Design the piece that holds a disk in its tray from the side. The same piece must go on and off either wall by hand.

Depths run inward from the bay's side, lengths forward from the disk's connector end. The disk's side is at 7.4 mm, with 6-32 holes at 28.5 and 130.1. Rubber grommets sit in line with the holes, outer faces at 2.6; their 3.1 mm bores run from 4.5 to 5.7 deep, then widen to 4.8 mm.

The wall's seat is 3.1 deep and 13.2 high, centred on the holes, from 2.2 to 146.3; behind 17.5 it narrows to 6.2. A 10.5 high channel in it is 4.2 deep and runs on forward to the tray's front plate, at 148.5. Guide faces stand at 0.4; that play must not rattle. The tray enters connector end first.

One disk hole may take the connector's whole 20 N, lengthwise. Service is up to 60 °C, UL 94 V-0, 400,000 a year.

The strip has to pin, clip and spring at once, so I mould it in one piece from PC-ABS V0. It is 2 mm thick and 12.4 mm high, and rests on the grommets, 0.4 mm clear of its seat. A central post, 0.1 mm off the wall, backs it. It is symmetrical about its length, so it fits either wall.

Two 2.5 mm pins with tapered tips enter the disk by 3 mm. With 20 N on one pin, its 3.2 mm shank sees 114 N·mm, or 35 MPa. A 3.6 mm bead on each shank clicks through the rubber; two mould slides free it.

The outer face lies 0.7 mm inside the bay's side. Two bows rise 1.2 mm from it, so each is squeezed by 0.5 mm and presses with about 1.7 N. Each is rooted only at the rear.

The rear end is ramped to enter the bay; a bevel under the front takes a fingernail.

The model, in FreeCAD:

```python
"""Side strip. x runs rearward along the strip, with the disk's connector end at x = 148.5.

The outer face is z = 0, 0.7 mm inside the bay's side, and the pins point down.
WALL_IN, WEB_OUT, GROMMET_X and HALF_W are measured from the tray's middle.
"""

import math

import FreeCAD as App
import Part
from FreeCAD import Vector

DRAFT = 0.6
DRIVE_W, DRIVE_END = 101.6, 148.5
PIN_YS = [DRIVE_END - 28.5 - step for step in (101.6, 0)]
WALL_IN = 52.2
WEB = 1.8
WEB_OUT = WALL_IN + WEB
NOSE_Y = 131
NOSE_SLOPE = 0.23
HALF_W = 57.5
GROMMET_LAND = 1.2
GROMMET_X = WALL_IN + WEB / 2
STRIP_START = 2.6
STRIP_END = 145.5
STRIP_H = 12.4
STRIP_T = 2
STRIP_LEAD, NAIL_LIP = (0.7, 4), (0.8, 2)  # a ramp behind the wall's nose, and a bevel under the front end for a fingernail
BOW_YS, BOW_L, BOW_W, BOW_T, BOW_RISE, SLIT = (47.5, 99.5), 25, 5, 1.3, 1.2, 1
PIN_D, PIN_ENTRY, PIN_TIP, PIN_LEAD = 2.5, 3, 1, 0.9  # slips into the drive's 6-32 side holes, SFF-8301, and lifts it off the floor
SHANK_D, SHANK_FLARE, BEAD_D, BEAD_L, BEAD_BACK, BEAD_PULL = 3.2, 0.5, 3.6, 0.2, 0.9, 0.1  # the low bead clicks through the dry grommet before the strip bottoms, and keeps it on
POST_Y, POST_D, POST_GAP = 80, 3.6, 0.1  # backs the strip between its bows
CORE_D, CORE_DEEP, CORE_YS = 1.6, 1.5, (*PIN_YS, POST_Y)
ARROW_Y, ARROW = 11.6, [(0, 0), (1.4, -1.4), (1.4, -0.8), (3.4, -0.8), (3.4, 0.8), (1.4, 0.8), (1.4, 1.4)]

slope = math.tan(math.radians(DRAFT))


def profile(points):
    """A face in the XZ plane with these corners."""
    corners = [Vector(x, 0, z) for x, z in points]
    return Part.Face(Part.makePolygon(corners + corners[:1]))


def across(face, half):
    """Extrude a face in the XZ plane by half to each side."""
    return face.translated(Vector(0, -half, 0)).extrude(Vector(0, 2 * half, 0))


def arch(middle, length, level, rise, under):
    """A face whose top bows up from level, and which reaches down by under."""
    a, b = middle - length / 2, middle + length / 2
    start, end = Vector(a, 0, level), Vector(b, 0, level)
    bow = Part.Arc(start, Vector(middle, 0, level + rise), end).toShape()
    rest = Part.makePolygon([end, Vector(b, 0, level - under), Vector(a, 0, level - under), start])
    return Part.Face(Part.Wire([bow, *rest.Edges]))


def nosed(start, end, height, level=0):
    """Corners of a band about level that narrows with the wall's nose."""
    tip = height / 2 - (end - NOSE_Y) * NOSE_SLOPE
    upper = [(end, tip), (NOSE_Y, height / 2), (start, height / 2)]
    return [(y, level - z) for y, z in reversed(upper)] + [(y, level + z) for y, z in upper]


def drafted(points, growth):
    """A solid from z = 0 down through the strip's thickness, whose outline grows by growth on the way."""
    corners = [Vector(x, y, 0) for x, y in points]
    outline = Part.makePolygon(corners + corners[:1])
    far = outline.makeOffset2D(growth, join=2).Wires[0]  # sharp corners
    return Part.makeLoft([outline, far.translated(Vector(0, 0, -STRIP_T))], True, True)


def flared(points):
    """A cutter through the strip that widens by the draft, up and down from z = 0."""
    lower = drafted(points, STRIP_T * slope)
    return lower.fuse(lower.mirror(Vector(0, 0, 0), Vector(0, 0, 1)))


lip = HALF_W - GROMMET_X + GROMMET_LAND / 2 - BEAD_PULL
crest, side = lip + BEAD_BACK, HALF_W - DRIVE_W / 2

strip = drafted(nosed(STRIP_START, STRIP_END, STRIP_H), -STRIP_T * slope)

# The ramp on the outer face and the fingernail bevel on the back
drop, run = STRIP_LEAD
ramp = across(
    profile([(STRIP_END - run, 0), (STRIP_END - drop * slope, -drop), (STRIP_END + 1, 0)]),
    STRIP_H,
)
drop, run = NAIL_LIP
bevel = across(
    profile([
        (STRIP_START + STRIP_T * slope + run, -STRIP_T),
        (STRIP_START + (STRIP_T - drop) * slope, drop - STRIP_T),
        (STRIP_START - 1, -STRIP_T),
    ]),
    STRIP_H,
)
strip = strip.cut(ramp).cut(bevel)

# Bowed springs that press on the bay's side, between slits; a slit across frees each one's front end
for y in BOW_YS:
    strip = strip.fuse(across(arch(y, BOW_L, 0, BOW_RISE, BOW_T), (BOW_W + SLIT) / 2))
for y in BOW_YS:
    strip = strip.cut(across(arch(y, BOW_L, -BOW_T, BOW_RISE, STRIP_T), (BOW_W + SLIT) / 2))
for y in BOW_YS:
    back = y + BOW_L / 2
    front, tongue = back - BOW_L - SLIT / 2, back - BOW_L + SLIT / 2
    inner, outer = BOW_W / 2, BOW_W / 2 + SLIT
    strip = strip.cut(flared([
        (back, -outer), (back, -inner), (tongue, -inner), (tongue, inner),
        (back, inner), (back, outer), (front, outer), (front, -outer),
    ]))
strip = strip.cut(flared([(ARROW_Y + x, y) for x, y in ARROW]))

# Drive pins, each with its bead
pin = profile([
    (0, -STRIP_T), (0, -side - PIN_ENTRY), (PIN_TIP / 2, -side - PIN_ENTRY),
    (PIN_D / 2, PIN_LEAD - side - PIN_ENTRY), (PIN_D / 2, -side),
    (BEAD_D / 2, -crest - BEAD_L), (BEAD_D / 2, -crest), (SHANK_D / 2, -lip),
    (SHANK_D / 2, -STRIP_T - SHANK_FLARE), (SHANK_D / 2 + SHANK_FLARE, -STRIP_T),
]).revolve(Vector(0, 0, 0), Vector(0, 0, 1), 360)
for y in PIN_YS:
    strip = strip.fuse(pin.translated(Vector(y, 0, 0)))

post_h = HALF_W - STRIP_T - WEB_OUT - POST_GAP
post = Part.makeCone(
    POST_D / 2, POST_D / 2 - post_h * slope, post_h, Vector(POST_Y, 0, -STRIP_T), Vector(0, 0, -1)
)
strip = strip.fuse(post)

for y in CORE_YS:
    strip = strip.cut(Part.makeCylinder(CORE_D / 2, CORE_DEEP, Vector(y, 0, -CORE_DEEP)))

result = strip.removeSplitter()
Part.show(result)
```
